This piece closes a cast fibre module and grounds it to the switch's cage, whose opening is 14.0 x 8.95 mm. Measure back from the cage stop and up from the module's underside.

It slides on from the rear against lugs at 0, over a casting 13.0 wide and 0.2 to 8.3 high. Outside it must be 13.4 x 8.5, ending at 47.5. Withdrawal drags it rearwards with 12.5 N; pillars with front faces at 34.9, 6.48 from the middle, can stop it; their outer front corners are bevelled 0.5 across and 0.2 along. The casting's top has grooves 4.7 to 5.55 from the middle, 0.95 deep, from 14.9 back.

A latch post 2.6 wide passes the floor from 2.5 to 5.1. Press its rocker up with 0.4 to 2 N, 4 ahead of the stop and 1.5 below the underside, between hooks 6.7 apart. Hold its nib, 1.6 wide, 2.8 to 3.4 ahead.

Show the top label, 8.9 wide, from about 10 back. Keep the underside's last 10 open. Yearly need: 500,000.

Springs, floor and lock can all come from one strip: 301 spring steel, 0.15 mm, from a progressive die and closed on a mandrel. Corners of 0.6 mm are four thicknesses.

Twelve fingers line the top and sides of the mouth. The top ones flare 0.57 mm against a 0.45 mm gap, the side ones 0.41 mm against 0.3 mm, so all touch the cage while the module sits centred. Two humps on top press as well. The side fingers are short, and a hard sideways push can set them.

A leaf 6.2 mm wide dips from the floor between the hooks, bears on the rocker and holds the nib in a window. The post has its own window behind.

On each side a tab leaves the die flat, to pass the pillar as the cover slides on. Once the cover is home against the lugs, the tab is bent in 25° to stand end on before the pillar's bevel; 6.3 N on 1.1 x 0.15 mm is 38 MPa.

The top opens in a V for the label, and the rails beside it end in lips that run in the grooves. The floor stops short for the socket, and its end turns up 45° as a ramp over the cage's lip.

The part in FreeCAD (millimetres):

```python
"""Cover, as fitted, with its lock tabs bent in. y counts from the module's nose, 8 mm ahead of the cage stop; z from the underside."""

from math import cos, radians, sin, tan
import FreeCAD as App
import Part
from FreeCAD import Vector

WIDTH, HEIGHT = 13.4, 8.5
STOP = 8.0
REAR = STOP + 47.5
SHOULDER = STOP + 2.5  # the latch post's holding face
POST_L = 2.6
SHEET = 0.15
BEND_R = 0.6
TONGUE_R = 1.2
SEAM = 0.4
ROOT = 10.1  # fingers and leaf start here
FINGER_W = 1.7
TOP_FINGERS = [SEAM / 2 + FINGER_W / 2 + 2.0 * i for i in range(3)]
SIDE_FINGERS = [2.2 + 2.3 * i for i in range(3)]
CORNER_Z = 0.8  # the floor and its corners run on to the stop
VEE_TIP, VEE_END, RAIL_FRONT = (SEAM / 2, 18.3), (5.9, 22.9), 23.6
LIP_X, LIP_H = 5.0, 1.05
HUMP_X, HUMP_W, HUMP_WINDOW_W, HUMP_Y = 2.3, 1.6, 2.8, (11.2, 17.3)
HOLE_AT, HOLE_D = (4.4, 19.4), 1.6
FLOOR_END, SKIRT_END, SKIRT_Z, TAIL_Z, SKIRT_R = 44.2, 53.3, 0.8, 3.7, 0.7
LOCK_Y, LOCK_TOP, LOCK_X, TAB_Z, TAB_W = (41.5, 43.4), 2.6, 5.6, 1.45, 1.1
LEAF_W, LEAF_SLIT, POST_WINDOW_W, POST_WINDOW_Y = 6.2, 0.4, 3.0, (ROOT, SHOULDER + POST_L + 0.2)
RAMP_W = 11.2
TOP_FLARE = [(0.3, 21), (1.6, 0)]
SIDE_FLARE = [(0.4, 15), (1.6, 0)]
HUMP = [(1.2, 21), (2.1, -32), (1.6, 0)]  # the ground spring's crown stands 0.7 proud; the cage presses it down 0.25
LOCK_TAB = [(0.35, -25), (1.17, 0)]  # set in before its pillar, it keeps the cover at the lugs
LEAF = [(2.3, 50), (2.5, -57), (2.35, 23), (0.45, 0)]  # as fitted, sprung 0.4 against the latch, which it returns
RAMP = [(0.3, -45), (1.15, 0)]  # the floor's end lifts the module over the cage's lip
LUG_H = 2.0
NIB_W = 1.6
NIB_Y = (4.6, 5.2)
NIB_WINDOW_W, NIB_WINDOW_Y = NIB_W + 0.6, (NIB_Y[0] - 0.2, NIB_Y[1])


def span(pair):
    return abs(pair[1] - pair[0])


def block(xs, ys, zs):
    """A block between two corners."""
    return Part.makeBox(span(xs), span(ys), span(zs), Vector(xs[0], ys[0], zs[0]))


def strip(points, normal, radius):
    """The cover's sheet seen on edge; the points follow its middle."""
    runs = [(b - a).normalize() for a, b in zip(points, points[1:])]
    angles = [u.getAngle(v) for u, v in zip(runs, runs[1:])]
    trims = [0, *[(radius + SHEET / 2) * tan(angle / 2) for angle in angles], 0]
    edges, ends = [], []

    # Along both faces of the sheet, then across its ends
    for offset in (SHEET / 2, -SHEET / 2):
        last = None
        for i, run in enumerate(runs):
            out = normal.cross(run) * offset
            start = points[i] + run * trims[i] + out
            end = points[i + 1] - run * trims[i + 1] + out
            if i == 0:
                ends.append(start)
            else:
                rise = (start - last).Length / 2 * tan(angles[i - 1] / 4)
                crown = (last + start) * 0.5 + (runs[i - 1] - run).normalize() * rise
                edges.append(Part.Arc(last, crown, start).toShape())
            edges.append(Part.LineSegment(start, end).toShape())
            last = end
        ends.append(last)
    edges.append(Part.LineSegment(ends[0], ends[2]).toShape())
    edges.append(Part.LineSegment(ends[1], ends[3]).toShape())
    return Part.Face(Part.Wire(Part.sortEdges(edges)[0]))


def tongue(root, along, outward, runs, width, radius=TONGUE_R):
    """A tongue that leaves its root in the direction along."""
    normal = along.cross(outward)
    points, angle = [Vector(*root) - normal * (width / 2)], 0
    for length, turn in runs:
        direction = along * cos(radians(angle)) + outward * sin(radians(angle))
        points.append(points[-1] + direction * length)
        angle += turn
    return strip(points, normal, radius).extrude(normal * width)


def skirt_corner(y, z):
    """The rounding of a lower rear corner of the side."""
    inset = SKIRT_R * (1 - cos(radians(45)))
    return Part.Arc(
        Vector(0, y, z + SKIRT_R), Vector(0, y - inset, z + inset), Vector(0, y - SKIRT_R, z)
    ).toShape()


side, top, floor = (WIDTH - SHEET) / 2, HEIGHT - SHEET / 2, SHEET / 2
wrap = [(0, floor), (side, floor), (side, top)]
lip = [(LIP_X + SHEET / 2, top), (LIP_X + SHEET / 2, HEIGHT - LIP_H)]
forward, backward = Vector(0, -1, 0), Vector(0, 1, 0)
up, down, right = Vector(0, 0, 1), Vector(0, 0, -1), Vector(1, 0, 0)

# The right half: closed on top at the front, a rail with a lip behind
front = [Vector(x, STOP, z) for x, z in wrap + [(SEAM / 2, top)]]
cover = strip(front, backward, BEND_R).extrude(backward * (RAIL_FRONT - STOP))
rail = [Vector(x, RAIL_FRONT, z) for x, z in wrap + lip]
cover = cover.fuse(strip(rail, backward, BEND_R).extrude(backward * (REAR - RAIL_FRONT)))

# Top: the V that opens on the label, and the window of the humped spring
vee = [(0, VEE_TIP[1]), VEE_TIP, VEE_END, (VEE_END[0], RAIL_FRONT), (0, RAIL_FRONT), (0, VEE_TIP[1])]
vee = Part.Face(Part.makePolygon([Vector(x, y, HEIGHT) for x, y in vee]))
cover = cover.cut(vee.extrude(down * (2 * SHEET)))
hump_window_x = (HUMP_X - HUMP_WINDOW_W / 2, HUMP_X + HUMP_WINDOW_W / 2)
cover = cover.cut(block(hump_window_x, HUMP_Y, (HEIGHT - 2 * SHEET, HEIGHT)))

# Side: the rear is open for the host's connector
opening = Part.Wire([
    *Part.makePolygon([
        Vector(0, FLOOR_END, SKIRT_Z),
        Vector(0, FLOOR_END, -1),
        Vector(0, REAR + 1, -1),
        Vector(0, REAR + 1, TAIL_Z + 2),
        Vector(0, REAR, TAIL_Z + 2),
        Vector(0, REAR, TAIL_Z + SKIRT_R),
    ]).Edges,
    skirt_corner(REAR, TAIL_Z),
    *Part.makePolygon([
        Vector(0, REAR - SKIRT_R, TAIL_Z),
        Vector(0, SKIRT_END, TAIL_Z),
        Vector(0, SKIRT_END, SKIRT_Z + SKIRT_R),
    ]).Edges,
    skirt_corner(SKIRT_END, SKIRT_Z),
    Part.makeLine(Vector(0, SKIRT_END - SKIRT_R, SKIRT_Z), Vector(0, FLOOR_END, SKIRT_Z)),
])
cover = cover.cut(Part.Face(opening).extrude(right * WIDTH))

# Room for the fingers, the leaf, the lock tab and the latch post
for xs, ys, zs in [
    ((0, WIDTH), (0, ROOT), (CORNER_Z, HEIGHT + 1)),
    ((0, LEAF_W / 2 + LEAF_SLIT), (0, ROOT), (-1, 1)),
    ((LOCK_X, WIDTH), LOCK_Y, (-1, LOCK_TOP)),
    ((0, POST_WINDOW_W / 2), POST_WINDOW_Y, (-1, 1)),
]:
    cover = cover.cut(block(xs, ys, zs))

for x in TOP_FINGERS:
    cover = cover.fuse(tongue((x, ROOT, top), forward, up, TOP_FLARE, FINGER_W))
for z in SIDE_FINGERS:
    cover = cover.fuse(tongue((side, ROOT, z), forward, right, SIDE_FLARE, FINGER_W))
cover = cover.fuse(tongue((HUMP_X, HUMP_Y[1], top), forward, up, HUMP, HUMP_W))
cover = cover.fuse(tongue((LEAF_W / 4, ROOT, floor), forward, down, LEAF, LEAF_W / 2))
cover = cover.cut(block((0, NIB_WINDOW_W / 2), NIB_WINDOW_Y, (-LUG_H, 0)))
cover = cover.fuse(tongue((RAMP_W / 4, FLOOR_END, floor), backward, down, RAMP, RAMP_W / 2, BEND_R))
cover = cover.fuse(tongue((side, LOCK_Y[0], TAB_Z), backward, right, LOCK_TAB, TAB_W))

cover = cover.fuse(cover.mirror(Vector(0, 0, 0), right))
cover = cover.cut(Part.makeCylinder(HOLE_D / 2, 2 * SHEET, Vector(*HOLE_AT, HEIGHT - 2 * SHEET)))

result = cover.removeSplitter()
Part.show(result)
```
